Three motors stand on the rear face of a robot's forearm. This part hangs behind the elbow and offsets some of the load in front.

Measured from that rear face and the middle motor's axis:
- The elbow axis lies 185 mm ahead and 45 mm below.
- Moment about the elbow with the forearm level: at least 300 N m.
- Fixing: four M16 screws from the forearm side, 90 mm across and 532 mm high.
- Motors: 126 mm square, 160 mm apart in height. The middle one is 215 mm long; the outer two reach 227 mm back on plates 128 mm high, which shift 2 mm.
- Motor cables leave sideways, away from the upper arm.
- The upper arm's face passes 135 mm from the middle plane.
- The shoulder limits everything to 700 mm from the elbow axis.
- It is lifted on and off by crane.
- Yearly need: 1,500.

Mass is the function, so cheap, dense cast iron does the job, sand-cast on a core, then faced and tapped.

The motors occupy the best place, so the weight is a bow that goes over, behind and under them and leaves their sides open for cables. It clears the outer motors by 6 mm at the back. Iron far to the rear counts most, so the bow widens from 170 mm at the forearm to 236 mm at its crown. That leaves 17 mm to the passing upper arm.

About 12.8 dm³ of iron weighs some 92 kg. Its centre lies about 0.4 m behind the elbow, which gives roughly 360 N m.

The bow is thick for a casting, so a cored channel opens toward the motors and keeps the section within what the mould can feed. Two faced pads carry the four M16 threads, each 30 mm deep. One more M16 thread, on top above the centre of gravity, takes an eye bolt.

The part in FreeCAD (millimetres):

```python
"""Counterweight. The origin lies on the elbow axis, in the middle plane; x looks ahead and z up."""

import math

import FreeCAD as App
import Part
from FreeCAD import Vector

FOREARM_OFFSET = 45
STOCK = 3
PITCH = {3: 0.5, 4: 0.7, 5: 0.8, 6: 1, 8: 1.25, 10: 1.5, 12: 1.75, 16: 2, 20: 2.5, 24: 3}
DRILL_POINT = 140
REAR_FACE = -185
WEIGHT_BOLTS = (90, 532)
WEIGHT_HALF, WEIGHT_CROWN, WEIGHT_INSIDE = [(REAR_FACE + STOCK, 296), (-445, 330), (-494, 300), (-494, 262), (-462, 244)], -505, (-418, 238)
WEIGHT_WIDE, WEIGHT_WALL = (170, 236), 48  # at the forearm and at the crown


def corners(long, wide, x=0, y=0):
    return [(x + i * long / 2, y + j * wide / 2) for i, j in ((1, 1), (-1, 1), (-1, -1), (1, -1))]


def tap_drill(d, depth):
    """Diameter and depth of the hole under a thread."""
    pitch = PITCH[d]
    return d - pitch, depth + 3 * pitch


def tapped_hole(place, d, depth):
    """A cutter that goes down from z = 0 of the place."""
    drill, drilled = tap_drill(d, depth)
    point = drill / 2 / math.tan(math.radians(DRILL_POINT / 2))
    thread = Part.makeCylinder(d / 2, depth + 1, Vector(0, 0, -depth))
    bore = Part.makeCylinder(drill / 2, drilled, Vector(0, 0, -drilled))
    tip = Part.makeCone(0, drill / 2, point, Vector(0, 0, -drilled - point))
    return thread.multiFuse([bore, tip]).transformed(place.toMatrix())


def side_view(points, y=0):
    """Points in the side view, with z from the forearm's axis."""
    return [Vector(x, y, FOREARM_OFFSET + z) for x, z in points]


WEIGHT_FACE = App.Placement(Vector(REAR_FACE, 0, FOREARM_OFFSET), App.Rotation(Vector(0, 1, 0), Vector(0, 0, 1), Vector(1, 0, 0)))
WEIGHT_SLOPE = math.degrees(math.atan2(WEIGHT_HALF[1][1] - WEIGHT_HALF[0][1], WEIGHT_HALF[0][0] - WEIGHT_HALF[1][0]))
WEIGHT_EYE = App.Placement(Vector(WEIGHT_HALF[0][0], 0, FOREARM_OFFSET + WEIGHT_HALF[0][1]), App.Rotation(Vector(0, 1, 0), WEIGHT_SLOPE)) * App.Placement(Vector(-220, 0, 0), App.Rotation())  # for an eye bolt, over the centre of gravity


def weight_room(wall):
    """A cored channel on the motors' side keeps the iron within what sand can feed"""
    (front, horn), (heel, top) = WEIGHT_HALF[:2]
    half = [(front - 12, horn - wall + 3), (heel - 4, top - wall + 3), (WEIGHT_HALF[-1][0] + wall - 12, WEIGHT_HALF[-1][1] - 12), (WEIGHT_CROWN + wall + 4, 90)]
    reach = WEIGHT_WIDE[1] / 2 - wall - 2
    points = side_view([*half, *[(x, -z) for x, z in half[::-1]]], reach)
    room = Part.Face(Part.makePolygon([*points, points[0]])).extrude(Vector(0, -2 * reach, 0))
    return room.makeFillet(8, [e for e in room.Edges if e.BoundBox.YLength > 1])


def counterweight_casting():
    front, (back, inside) = WEIGHT_HALF[0][0], WEIGHT_INSIDE
    width = WEIGHT_WIDE[1] / 2 + 2

    # side view, with round corners behind the front
    lower = [(x, -z) for x, z in WEIGHT_HALF]
    outline = Part.makePolygon(side_view([*lower[::-1], (front, -inside), (back, -inside), (back, inside), (front, inside), *WEIGHT_HALF]))
    crown = Part.Arc(*side_view([WEIGHT_HALF[-1], (WEIGHT_CROWN, 0), lower[-1]])).toShape()
    slab = Part.Face(Part.Wire([*outline.Edges, crown])).extrude(Vector(0, -width, 0))
    slab = slab.makeFillet(20, [e for e in slab.Edges if e.BoundBox.YLength > 1 and e.CenterOfMass.x < front - 1])
    bow = Part.Face(max(slab.Faces, key=lambda f: f.CenterOfMass.y).OuterWire)

    # one half, with a draft of 1 degree
    end = bow.makeOffset2D(-width * math.tan(math.radians(1)), join=2).translated(Vector(0, -width, 0))
    weight = Part.makeLoft([bow.Wires[0], end.Wires[0]], True, True)

    flank = [(front + 5, -WEIGHT_WIDE[0] / 2), (WEIGHT_CROWN - 5, -WEIGHT_WIDE[1] / 2), (WEIGHT_CROWN - 5, -WEIGHT_WIDE[1]), (front + 5, -WEIGHT_WIDE[1])]
    flank = Part.makePolygon([Vector(x, y, -400) for x, y in [*flank, flank[0]]])
    weight = weight.cut(Part.Face(flank).extrude(Vector(0, 0, 800)))
    flank_face = min(weight.Faces, key=lambda f: f.CenterOfMass.y)
    weight = weight.makeFillet(14, [e for e in flank_face.Edges if e.CenterOfMass.x < front - 10])

    weight = weight.fuse(weight.mirror(Vector(0, 0, 0), Vector(0, 1, 0))).removeSplitter()
    return weight.cut(weight_room(WEIGHT_WALL))


casting = counterweight_casting()

cutters = []
for side in (-1, 1):
    long, wide = WEIGHT_WIDE[0] + 24, 84
    flat = Part.makeBox(long, wide, STOCK + 1, Vector(-long / 2, side * WEIGHT_BOLTS[1] / 2 - wide / 2, 0))
    cutters.append(flat.transformed(WEIGHT_FACE.toMatrix()))
for x, y in corners(*WEIGHT_BOLTS):
    cutters.append(tapped_hole(WEIGHT_FACE * App.Placement(Vector(x, y, 0), App.Rotation()), 16, 30))
cutters.append(tapped_hole(WEIGHT_EYE, 16, 28))

result = casting.cut(cutters).removeSplitter()
Part.show(result)
```
